Cover wanted for the switch room of a valve actuator. It comes off whenever the end switches are set, and keeps hose water out otherwise. A position dial must be readable through it.

Positions are from the middle of the joint face, heights from that face. The housing's rim has M5 threads at (±47.5, ±52), with a gasket between. The output axis is at (-11.5, -3). On it sits a dial of 42 mm whose face is 28.3 mm up. The switches reach 16 mm and carry 230 V. The housing is earthed, and the cover must be earthed to it.

A clear window, 66 mm across with a 45 mm dome, closes the view over the dial. It lies on its own 1.5 mm gasket and is clamped by four M3 screws on 56 mm, at 45 degrees; no water may creep in along them. The screws go up to 6 mm into the cover. 3,000 a year.

I make this a drafted box, die-cast in A380 and coated: 107 × 116 mm at the joint and 29.5 mm high, with walls of 3.5 mm. The height brings the top just above the dial, which then lies 1.2 mm below the outer face and is easy to read from the side as well. Walls leaning 7 degrees let the casting leave the die freely.

The sight hole is 46 mm, centred on the output axis rather than on the cover, and leaves the dial at least 1.7 mm all round.

At each corner the box is notched down to a flange 5.5 mm thick, so short M5 screws clamp right above the gasket. The rubber insulates the cover from the housing, so these screws also earth it: their four seats are masked from the coat, and the heads bear on bare metal.

The wall is too thin for the window's screws. Four bosses, 8 mm across, hang 6 mm below it. The M3 holes are drilled 7 mm deep into 9.5 mm of metal, so they stay blind and give water no way in.

The part in FreeCAD (millimetres):

```python
"""Top cover."""

from math import cos, radians, sin, tan
import FreeCAD as App
import Part
from FreeCAD import Vector

PITCH = {2: 0.4, 2.5: 0.45, 3: 0.5, 4: 0.7, 5: 0.8, 6: 1, 8: 1.25, 16: 1.5}
CLEAR = {2: 2.4, 3: 3.4, 4: 4.5, 5: 5.5, 6: 6.6, 8: 9}
THREAD = {"stud": 10, "disc": 7.5, "cover": 10.5, "plate": 10.5, "deck": 12.5, "pad": 14, "earth": 9, "tab": 5, "bezel": 6, "dial": 8.5, "clip": 8}  # depths


def polar(r, angle):
    return (r * cos(radians(angle)), r * sin(radians(angle)))


def bolt_circle(d, count, start=0):
    return [polar(d / 2, start + 360 * k / count) for k in range(count)]


def corners(w, h):
    return [(i * w / 2, j * h / 2) for i, j in ((-1, -1), (1, -1), (1, 1), (-1, 1))]


COVER_WALL = 3.5
LUG_R = 6
TOP_X = 11.5
TOP_Y = 3
TOP_W = 107
TOP_L = 116
TOP_H = 29.5
TOP_FLANGE = 5.5
TOP_DRAFT = 7
TOP_SCREWS = corners(TOP_W - 2 * LUG_R, TOP_L - 2 * LUG_R)
SIGHT_D = 46
BEZEL_SCREWS = bolt_circle(56, 4, 45)


def under(z, x=0, y=0):
    return App.Placement(Vector(x, y, z), App.Rotation(Vector(1, 0, 0), 180))


def holes(top, places, d, depth):
    return [Part.makeCylinder(d / 2, depth, top + Vector(x, y, -depth)) for x, y in places]


def tapped(body, top, places, m, depth):
    """Blind threads, drilled two pitches deeper."""
    body = body.cut(holes(top, places, m, depth))
    return body.cut(holes(top, places, m - PITCH[m], depth + 2 * PITCH[m]))


def outline(w, h, r, z):
    """A rectangle with round corners."""
    arcs = [
        Part.makeCircle(r, Vector(x, y, z), Vector(0, 0, 1), a, a + 90)
        for a, (x, y) in zip((180, 270, 0, 90), corners(w - 2 * r, h - 2 * r))
    ]
    edges = []
    for k in range(4):
        start = arcs[k].Vertexes[-1].Point
        end = arcs[(k + 1) % 4].Vertexes[0].Point
        edges += [arcs[k], Part.makeLine(start, end)]
    return Part.Wire(edges)


def oblong(w, h, r, length, angle):
    inset = length * tan(radians(angle))
    far = outline(w - 2 * inset, h - 2 * inset, r - inset, length)
    return Part.makeLoft([outline(w, h, r, 0), far], True, True)


def disc(d, length, angle):
    return Part.makeCone(d / 2, d / 2 - length * tan(radians(angle)), length)


def drafted(place, lump, length, edge=0):
    """Put a lump that narrows away from its plane in place, with its far edge rounded."""
    if edge:
        lump = lump.makeFillet(edge, [e for e in lump.Edges if e.CenterOfMass.z > length - 0.01])
    return lump.transformed(place.toMatrix())


def lid(w, h, high, flange, angle, screws):
    """A drafted cover with a notch for the screw at each corner."""
    def notches(wall, floor, edge=0):
        reach = 5.5 + wall + (high - flange) * tan(radians(angle))
        size = 20 + 2 * reach
        depth = high - floor
        cuts = []
        for x, y in screws:
            at = under(high, x + 10 * x / abs(x), y + 10 * y / abs(y))
            cuts.append(drafted(at, oblong(size, size, reach - 1, depth, angle), depth, edge))
        return cuts

    inside = high - COVER_WALL
    room = oblong(w - 2 * COVER_WALL, h - 2 * COVER_WALL, LUG_R, inside, angle)
    room = drafted(App.Placement(), room, inside, 1.5)
    room = room.cut(notches(COVER_WALL, 0))

    cover = drafted(App.Placement(), oblong(w, h, LUG_R, high, angle), high, 2)
    cover = cover.cut(notches(0, flange, 0.8))
    return cover.cut(room)


def top_cover_casting():
    cover = lid(TOP_W, TOP_L, TOP_H, TOP_FLANGE, TOP_DRAFT, TOP_SCREWS)
    bosses = [
        drafted(under(TOP_H - COVER_WALL, x - TOP_X, y - TOP_Y), disc(8, 6, 3), 6, 1)
        for x, y in BEZEL_SCREWS
    ]
    cover = cover.fuse(bosses).removeSplitter()
    sight = drafted(under(TOP_H, -TOP_X, -TOP_Y), disc(SIGHT_D, COVER_WALL, 5), COVER_WALL)
    return cover.cut(sight)


cover = top_cover_casting()
cover = cover.cut(holes(Vector(0, 0, TOP_FLANGE), TOP_SCREWS, CLEAR[5], TOP_FLANGE))
cover = tapped(cover, Vector(-TOP_X, -TOP_Y, TOP_H), BEZEL_SCREWS, 3, THREAD["bezel"])

result = cover.removeSplitter()
Part.show(result)
```
